Two camera leads, each 4.5 mm thick and 6 mm apart between centres, leave a hollow tilt shaft through a window in its flat. The opening must be closed against rain and dust. The leads arrive with their plugs already fitted, up to 12.5 mm across at the shaft's end, so nothing can be threaded over them.

Datum: the shaft's flat, with the window's middle as centre. The window is 15 by 25 mm with 4 mm corners, and the leads lie side by side along its short middle line. An aluminium arm is screwed down on the flat. Over the window it has a recess 1.2 mm deep, 19.8 by 29.8 mm, and beyond that an opening of 15.2 by 25.2 mm.

The leads bend a little as the arm is fitted but do not slide in service. Outdoor air, -50 to +60 deg C. Each shaft takes two pieces, so 6,000 a year.

Since the plugs can't pass a closed hole, the seal is split through both lead holes into two equal halves. They close round the finished leads. EPDM, pressed in a mould parted at the flange, suits the weather and the cold.

Together the halves form a plug of 15.4 by 25.4 mm, 0.4 mm over the window, so the window presses the split shut. The lead holes are 4.0 mm for 4.5 mm leads and grip them all round, with 2 mm of rubber between the two.

A flange of 19 by 29 mm, 1.5 mm thick, lies on the shaft's flat. The arm's 1.2 mm recess squeezes it by a fifth and holds the halves in place without glue. The plug reaches 3 mm to each side of the flange's middle, into both openings, and its ends are chamfered by 0.8 mm to find their way in.

The part in CadQuery (millimetres):

```python
"""Harness bung. One of two halves, which close round the finished camera leads in the tilt shaft's window; the arm squeezes its flange by a fifth on the shaft's flat. The origin is the middle of the two halves' flange, also in its thickness: 0.6 mm above the flat once squeezed. x runs along the window's short side."""

import cadquery as cq

ARM_WINDOW = (15, 25)
BUNG_RIM = 2
BUNG_FLANGE = 1.5
BUNG_GRIP = 0.5
HARNESS_D = 4.5
HARNESS_AT = (-3, 3)

plug = (
    cq.Workplane("XY")
    .box(ARM_WINDOW[0] + 0.4, ARM_WINDOW[1] + 0.4, 6)
    .edges("|Z")
    .fillet(4.2)
    .faces("|Z")
    .edges()
    .chamfer(0.8)
)
flange = (
    cq.Workplane("XY")
    .box(*[size + 2 * BUNG_RIM for size in ARM_WINDOW], BUNG_FLANGE)
    .edges("|Z")
    .fillet(4 + BUNG_RIM)
)
leads = (
    cq.Workplane("XY")
    .pushPoints([(x, 0) for x in HARNESS_AT])
    .circle((HARNESS_D - BUNG_GRIP) / 2)
    .extrude(4, both=True)
)
other_half = cq.Workplane("XY").box(40, 40, 40, centered=(True, False, True))

result = plug.union(flange).cut(leads).cut(other_half)
```
